Joins a robot's steering shaft to the leg that carries the wheel; it turns ±125°. Datum: steering axis at the leg's top face, x toward the leg's pivot, y inboard, z up, mm.

- Shaft: foot 59.96 across, face at z = 10, bore 20; M6 threads at (±11, ±17), screws from below; 5 mm dowel at (0, −22).
- Leg: top from y = 37 to 63; M6 threads at (6 and 21, 43 and 57), screws from above; 6 mm dowels at (−3, 50) and (30, 50).
- Fixed frame parts begin at z = 14. The skin is 72 outboard of the axis.
- A 7 mm cable leaves the bore toward 200°. Its guard fixes below with M3 at (−27.3, −0.9) and (−21.5, −16.9).
- Load: 2.8 kN at the wheel's centre, on the axis at z = −87, upward or along x.
- 300 a year.

Only 14 mm lies between leg and frame, so the head is a 12 mm plate with the heads of the shaft's and leg's screws sunk. It runs 2 mm below the fixed parts.

The wheel's force acts on the axis, but the leg stands 50 to the side, so the plate bends. At the first row of leg screws, 2.8 kN × 43 mm = 120 N·m. With the counterbores taken off in full, about 51 mm of width is left: 120,000 / (51 × 12² / 6) gives about 100 MPa. 6061 yields at about 275. A push along x twists the strip: 2.8 kN × 93 mm / (0.28 × 51 × 12²) is 127 MPa in shear, against about 160.

A recess 60 across and 2 deep centres the shaft's foot, and the dowel fixes its angle. Two dowel holes 33 apart hold the leg's direction, and so the wheel's toe.

The cable needs a way out, so a 9 mm slot runs from the bore to the edge. It opens away from the leg, outside the loaded part. The plate is milled in two set-ups.

The part in build123d (millimetres):

```python
"""Right head."""

import math
from build123d import *

PITCH = {2.5: 0.45, 3: 0.5, 4: 0.7, 5: 0.8, 6: 1, 8: 1.25}
CORE = {2.5: 2.05, 3: 2.5, 4: 3.3, 5: 4.2, 6: 5, 8: 6.8}
CLEAR = {2.5: 2.9, 3: 3.4, 4: 4.5, 5: 5.5, 6: 6.6, 8: 9}
COUNTERBORE = {3: 6.5, 4: 7.5, 6: 11}
SUNK_HEAD = 2.24  # ISO 10642 head, in thread diameters
LEAD = 0.5
DOWEL_SLIP = 0.03
DOWN = (Align.CENTER, Align.CENTER, Align.MAX)


def pair(x, y):
    return [(x, -y), (x, y)]


def four(x, y):
    return pair(-x, y) + pair(x, y)


SHAFT_Z = 167
SHAFT_FOOT = 60
SHAFT_BORE = 20
SHAFT_SCREWS = four(17, 11)
SHAFT_DOWELS = [(-22, 0)]
HEAD_Z, HEAD_T, HEAD_R, HEAD_OUT = 157, 12, 36, 8
LEG_Y = 50
HEAD_OUTLINE = [(0, -HEAD_OUT, HEAD_R), (HEAD_R - 3, 59, 5), (5 - HEAD_R, 59, 5)]
LEG_SCREWS = pair(6, 7) + pair(21, 7)
LEG_SCREW_SINK = 6.5
LEG_DOWELS = [(-3, 0), (30, 0)]
LEG_DOWEL = (6, 16)
LEAD_WAY = 200
LEAD_SLOT = 9
GUARD_SCREWS = pair(26, 8.5)
GUARD_THREAD = 5.5


def wrapped(circles):
    """The outline that runs counter-clockwise round circles (x, y, r); a negative r is hollow, 0 a corner."""
    spans = []
    for (x0, y0, r0), (x1, y1, r1) in zip(circles, circles[1:] + circles[:1]):
        turn = math.atan2(y1 - y0, x1 - x0) - math.asin((r1 - r0) / math.hypot(x1 - x0, y1 - y0))
        way = (math.cos(turn), math.sin(turn))
        spans.append(((x0 + r0 * way[1], y0 - r0 * way[0]), (x1 + r1 * way[1], y1 - r1 * way[0]), way, r1))
    with BuildSketch() as outline:
        with BuildLine():
            for (start, end, way, r), following in zip(spans, spans[1:] + spans[:1]):
                Line(start, end)
                if r:
                    TangentArc(end, following[0], tangent=way)
        make_face()
    return outline.sketch


def holes(face, points, d, depth):
    """Plain holes into a face: a plane whose z points out of the piece."""
    with Locations(*[face.location * Pos(p) for p in points]):
        Cylinder(d / 2, depth, align=DOWN, mode=Mode.SUBTRACT)


def countersinks(face, points, d, mouth_d):
    with Locations(*[face.location * Pos(p) for p in points]):
        Cone(d / 2, mouth_d / 2, (mouth_d - d) / 2, align=DOWN, mode=Mode.SUBTRACT)


def sunk_holes(face, points, m, depth):
    holes(face, points, CLEAR[m], depth)
    countersinks(face, points, CLEAR[m], SUNK_HEAD * m + 0.2)


def drilled_depth(m, depth):
    return depth + 3 * PITCH[m]


def blind_threads(face, points, m, depth):
    holes(face, points, m, depth)
    holes(face, points, CORE[m], drilled_depth(m, depth))


def top(z):
    return Plane.XY.offset(z)


def under(z):
    """A face that looks down; its y runs against the piece's."""
    return Plane(origin=(0, 0, z), x_dir=(1, 0, 0), z_dir=(0, 0, -1))


def flipped(points):
    return [(x, -y) for x, y in points]


def on_plan(place, points):
    return [tuple((place * Pos(p)).position)[:2] for p in points]


def about(centre, points):
    return [(centre[0] + x, centre[1] + y) for x, y in points]


HEAD_LEG_SCREWS = about((0, LEG_Y), LEG_SCREWS)
HEAD_DOWELS = {LEG_DOWEL[0]: about((0, LEG_Y), LEG_DOWELS), 5: on_plan(Rot(0, 0, 90), SHAFT_DOWELS)}
HEAD_SHAFT_SCREWS, HEAD_GUARD_SCREWS = on_plan(Rot(0, 0, 90), SHAFT_SCREWS), on_plan(Rot(0, 0, LEAD_WAY), GUARD_SCREWS)
HEAD_RECESS = HEAD_Z + HEAD_T - SHAFT_Z

with BuildPart() as head:
    extrude(wrapped(HEAD_OUTLINE), amount=HEAD_T)
    face = top(HEAD_T)
    holes(face, [(0, 0)], SHAFT_FOOT, HEAD_RECESS)
    countersinks(face, [(0, 0)], SHAFT_FOOT, SHAFT_FOOT + 2 * LEAD)
    holes(face, [(0, 0)], SHAFT_BORE, HEAD_T)
    Box(2 * HEAD_R, LEAD_SLOT, HEAD_T, rotation=(0, 0, LEAD_WAY), align=(Align.MIN, Align.CENTER, Align.MIN), mode=Mode.SUBTRACT)
    sunk_holes(under(0), HEAD_SHAFT_SCREWS, 6, HEAD_T)
    holes(face, HEAD_LEG_SCREWS, CLEAR[6], HEAD_T)
    holes(face, HEAD_LEG_SCREWS, COUNTERBORE[6], LEG_SCREW_SINK)
    for d, points in HEAD_DOWELS.items():
        holes(face, points, d + DOWEL_SLIP, HEAD_T)
    blind_threads(under(0), flipped(HEAD_GUARD_SCREWS), 3, GUARD_THREAD)

result = head.part
```
